The motor of a large robot joint needs its rear bearing held, with a brake right behind it. This part does both; we build 400 a year. z = 0 is the housing's rear face, and +z points into the motor.

- Housing: bore 85.05 mm, outside 93.9 mm, three M2.5 threads on an 89.3 mm circle at 30°, 150° and 270°.
- Bearing: 35 × 44 × 5 mm, from z = 0.2 to 5.2.
- Windings end at z = 2.5, between 32.8 and 40.3 mm radius. The rotor, from 25.5 mm radius outward, and its shaft's shoulder, from 18.5 mm radius outward, end at z = 6.5.
- Brake: a flat flange 93.6 mm across with a 44 mm spigot, 1 mm high. Its screws run on into the housing's threads.
- Motor leads and a 4.5 mm harness pass at 90°, in a way 11 mm wide from 35.5 mm radius outward.

The shaft turns at 2,500 rpm; the brake holds 1.2 N m.

Length is scarce here, so the shield is a thin disc that carries material only where something sits. Its rim is 1 mm thick and is clamped flat between brake and housing, which is stiff enough for 1.2 N m. Inside, a pilot of 84.98 mm diameter enters the housing by 1.8 mm and stays 0.7 mm short of the windings.

Bearing and brake have the same 44 mm diameter, so one bore of 44.02 mm serves both. The bearing is bonded into its inner end with retaining compound and the brake's spigot enters the outer 1 mm, with 0.2 mm between them. Both are centred in one cut. A boss with 2 mm of wall carries the bearing to z = 5.2, which is 1.3 mm clear of the shaft's shoulder.

I turn it from 6061-T6, then drill three 2.9 mm holes and mill the 11 mm notch for the leads, with 3 mm corners.

CAD program (OpenSCAD, mm):

```openscad
// Large end shield, in the drive's coordinates: the housing's rear face, the brief's z = 0, lies at z = -73.5 here.

$fn = 360;

CLEAR = 2.9;  // M2.5
SLIP = 0.02;
SHIELD_T = 1;
SHIELD_PILOT = 1.8;
SHIELD_WALL = 2;
SPIGOT = 1;

spline = 85;  // circular spline and stator: outside
rear_bearing = [35, 44, 5];  // bore, outside, width, of the one in the end shield
brake = 82;  // coil body

body = spline + 9;
brake_pcd = spline + 4.3;
rear = -73.5;
shield_z = rear - SHIELD_T;
tail_z = shield_z + SPIGOT + 0.2;  // of the rear bearing
notch_y = brake / 2 - 5.5;  // where the leads' way through shield and brake begins

BRAKE_SCREWS = 3;
LEAD_WAY = 11;
NOTCH_CORNER = 3;
BRAKE_ANGLE = 30;

chamfer = 0.3;
eps = 0.01;

// One bore takes the rotor's rear bearing and centres the brake.
module shield_section() {
    bore = (rear_bearing[1] + SLIP) / 2;
    pilot = (spline - SLIP) / 2;
    rim = body / 2 - 0.2;
    boss = rear_bearing[1] / 2 + SHIELD_WALL;
    plate = rear + SHIELD_PILOT;
    top = tail_z + rear_bearing[2];
    polygon([
        [bore, shield_z + chamfer],
        [bore + chamfer, shield_z],
        [rim, shield_z],
        [rim, rear],
        [pilot, rear],
        [pilot, plate - chamfer],
        [pilot - chamfer, plate],
        [boss, plate],
        [boss, top],
        [bore + chamfer, top],
        [bore, top - chamfer]
    ]);
}

// Outline of the notch through which the motor's leads and the harness pass.
module lead_way() {
    out = body / 2 + 5;
    offset(r = NOTCH_CORNER)
        offset(delta = -NOTCH_CORNER)
            translate([-LEAD_WAY / 2, notch_y])
                square([LEAD_WAY, out - notch_y]);
}

module brake_holes() {
    for (k = [0 : BRAKE_SCREWS - 1])
        rotate([0, 0, BRAKE_ANGLE + 360 * k / BRAKE_SCREWS])
            translate([brake_pcd / 2, 0, shield_z - eps])
                cylinder(d = CLEAR, h = SHIELD_T + 2 * eps);
}

module shield() {
    difference() {
        rotate_extrude()
            shield_section();
        brake_holes();
        translate([0, 0, shield_z - eps])
            linear_extrude(height = SHIELD_T + SHIELD_PILOT + 2 * eps)
                lead_way();
    }
}

shield();
```
